A pair of diving fins turns on a 20 mm shaft, driven through this gear. It swings 25° each way with 27 N m, 40 at peak, in oil. We build 4 a year.

The steel pinion has 18 teeth of module 1.5, 20° pressure angle, and lies 76.6 from the fin shaft. Along the shaft, measured from the vehicle's centreline, it covers 62 to 76.

An aluminium bracket plate covers 50 to 60 and hangs on this gear by a 28 mm eye, which keeps the centres true. The plate has an arc slot for an end stop: 8.5 wide, at radius 25, reaching 26.5° either side of the middle. A ring magnet of 28 diameter is glued to the gear's end face at 40. The shaft has a 6 mm cross hole at 46 for the gear's pin, in line with the pinion.

On the side away from the pinion a bulkhead stands 36 from the shaft's axis.

The centre distance, less 0.1 for play in the eye, calls for 2 × 76.5 / 1.5 − 18 = 84 teeth. A full wheel of that size has a tip radius of 64.5 and would strike the bulkhead at 36. The swing is small, so a sector is enough.

It keeps 17 teeth, about 36° to each side. At the 27° stop two teeth are still left beyond the pitch point. Each end lies in the root of a gap, so no part tooth is left standing.

Phosphor bronze runs well against steel in oil. The blank is milled and the teeth are hobbed. The peak tooth load is 40 / 0.063 = 635 N on a 12 mm face, about 80 MPa at the root.

The hub is 27.92 across and 23 long. It is the bracket's journal and carries the magnet. A 6 mm cross hole pins it to the shaft, and an 8 mm hole at radius 25 holds the stop peg.

The model, in FreeCAD:

```python
"""Pitch wheel."""

import math

import FreeCAD as App
import Part
from FreeCAD import Vector

UP = Vector(0, 0, 1)
DOWN = Vector(0, 0, -1)
FORE = Vector(-1, 0, 0)
SHAFT_D = 20
MODULE = 1.5
BACKLASH = 0.1
TEETH = 84  # teeth of the full wheel
SECTOR = 23.5  # half the sector's angle before its outline is widened by the hub's radius, which makes it 36 degrees at the teeth; each end then lies in the root of a gap
GEAR_FACE = 50
WHEEL_AT = 63
WHEEL_W = 12
WHEEL_HUB = 23
WHEEL_PIN = 46
PIN_D = 6
PEG_R = 25
PEG_D = 8
WHEEL_HUB_D = 28
EYE_PLAY = 0.08
CHAMFER = 0.5


def polar(radius, angle):
    return Vector(radius * math.cos(math.radians(angle)), radius * math.sin(math.radians(angle)), 0)


PINION_END = GEAR_FACE + 35
WHEEL_BORE = SHAFT_D + 0.04


def tooth_gaps(teeth):
    """The involute gaps that a hob of 20 degrees leaves, with a tooth on +x."""
    pitch, angle = MODULE * teeth / 2, math.radians(20)
    base, root = pitch * math.cos(angle), pitch - 1.25 * MODULE

    def involute(r):
        a = math.acos(min(base / r, 1))
        return math.tan(a) - a

    def half(r):
        return (math.pi * MODULE / 2 + BACKLASH) / (2 * pitch) - involute(pitch) + involute(r)

    low = max(base, root + 0.4)
    radii = [low + (pitch + 1.3 * MODULE - low) * k / 5 for k in range(6)]
    flank = [Vector(r * math.cos(half(r)), r * math.sin(half(r)), WHEEL_AT) for r in radii]
    other = [Vector(p.x, -p.y, p.z) for p in flank]
    foot = Vector(root * math.cos(0.8 * half(low)), root * math.sin(0.8 * half(low)), WHEEL_AT)

    left, right = Part.BSplineCurve(), Part.BSplineCurve()
    left.interpolate(flank)
    right.interpolate(other)
    bottom = Part.makePolygon([other[0], Vector(foot.x, -foot.y, foot.z), foot, flank[0]])
    outline = Part.Wire([left.toShape(), Part.makeLine(flank[-1], other[-1]), right.toShape()] + bottom.Edges)
    gap = Part.Face(outline).extrude(UP * WHEEL_W)
    return [gap.rotated(Vector(0, 0, 0), UP, 360 * (k + 0.5) / teeth) for k in range(teeth)]


def wheel_blank(teeth):
    tip, foot, top = MODULE * (teeth + 2) / 2, WHEEL_AT - WHEEL_HUB, WHEEL_AT + WHEEL_W
    bore, hub = WHEEL_BORE / 2, (WHEEL_HUB_D - EYE_PLAY) / 2
    outline = [
        (bore, foot + CHAMFER),
        (bore + CHAMFER, foot),
        (hub - CHAMFER, foot),
        (hub, foot + CHAMFER),
        (hub, WHEEL_AT),
        (tip, WHEEL_AT),
        (tip, top),
        (bore + CHAMFER, top),
        (bore, top - CHAMFER),
    ]
    points = [Vector(r, 0, z) for r, z in outline]
    section = Part.Face(Part.makePolygon(points + points[:1]))
    return section.revolve(Vector(0, 0, 0), UP, 360)


def sector_outline(teeth):
    radius = WHEEL_HUB_D / 2
    a, b = polar(radius, 90 - SECTOR), polar(radius, SECTOR - 90)
    far_a = a + polar(MODULE * teeth, 180 - SECTOR)
    far_b = b + polar(MODULE * teeth, 180 + SECTOR)
    nose = Part.Arc(a, Vector(radius, 0, 0), b).toShape()
    sides = Part.makePolygon([b, far_b, far_a, a])
    return Part.Face(Part.Wire([nose] + sides.Edges))


wheel = wheel_blank(TEETH)
wheel = wheel.cut(tooth_gaps(TEETH))
wheel = wheel.common(sector_outline(TEETH).extrude(UP * PINION_END))

pin_hole = Part.makeCylinder(PIN_D / 2, WHEEL_HUB_D + 4, Vector(WHEEL_HUB_D / 2, 0, WHEEL_PIN), FORE)
peg_hole = Part.makeCylinder(PEG_D / 2, WHEEL_W + 4, Vector(-PEG_R, 0, WHEEL_AT + WHEEL_W + 1), DOWN)
wheel = wheel.cut([pin_hole, peg_hole])

result = wheel
Part.show(result)
```
